Where the two halves of a 52 mm pet ball screw together, a ring shows the glow of the LEDs inside all round the equator. With heights from the equator, it fits over a spigot 44.7 mm across and is cemented on a hard shoulder at -1.2 mm that reaches to 24 mm radius, with soft skin beyond it. The upper half comes down on it at +1.2 mm, with a hard rim from 23.05 to 24.6 mm radius and a soft one from there to the outside. The joint must keep out splashes and must not work loose while the ball rolls, yet open by hand, and a bite may bring 200 N. The outside has to be flush with the ball; the yearly number is 200,000.

Light-diffusing polycarbonate spreads a few LEDs into an even glow and is tough enough for teeth, and a plain ring moulds in an open-and-shut tool.

The neighbours set the height, 2.4 mm, and the outer face follows the ball's 26 mm radius. The bore is 44.9 mm at the top and opens by 1.2 degrees downward, with a 0.4 mm lead-in at its lower edge, so the ring drops over the spigot.

The upper face does the rest. A round bead stands 0.1 mm proud of it at 25.3 mm radius, in the middle of the soft rim. As the hard rim comes to rest on the flat, the bead has sunk into the skin all the way round. That shuts out splashes and brakes the thread, by an estimated 1 N m, without a separate seal.

CAD program (build123d, mm):

```python
"""Light band."""

from math import radians, sqrt, tan
from build123d import *

BALL_R = 26
BAND_W = 2.4
RIM_Z = BAND_W / 2
DRAFT = 1
LEAD_IN = 0.4
THREAD_D = 45
SPIGOT_R = THREAD_D / 2 - 0.15
BEAD_CIRCLE_R, BEAD_R, BEAD_H = 25.3, 0.4, 0.1  # on the band; it sinks into the soft rim all round, keeps splashes out and locks the thread with about 1 N m


def leg(radius, other):
    """The second coordinate of a point on a circle about the ball's centre."""
    return sqrt(radius**2 - other**2)


def lean(height, angle=DRAFT):
    return height * tan(radians(angle))


def ball_arc(start, end):
    """The arc about the ball's centre between two points of a profile."""
    a, b = Vector(start), Vector(end)
    return ThreePointArc(a, (a + b).normalized() * a.length, b)


bore_r = SPIGOT_R + 0.1
with BuildPart() as band:
    with BuildSketch(Plane.XZ):
        with BuildLine():
            start, end = (leg(BALL_R, RIM_Z), -RIM_Z), (leg(BALL_R, RIM_Z), RIM_Z)
            Polyline(end, (bore_r, RIM_Z), (bore_r + lean(BAND_W), LEAD_IN - RIM_Z), (bore_r + LEAD_IN, -RIM_Z), start)
            ball_arc(start, end)
        make_face()
    revolve(axis=Axis.Z)
    with Locations((0, 0, RIM_Z + BEAD_H - BEAD_R)):
        Torus(BEAD_CIRCLE_R, BEAD_R)

result = band.part
```
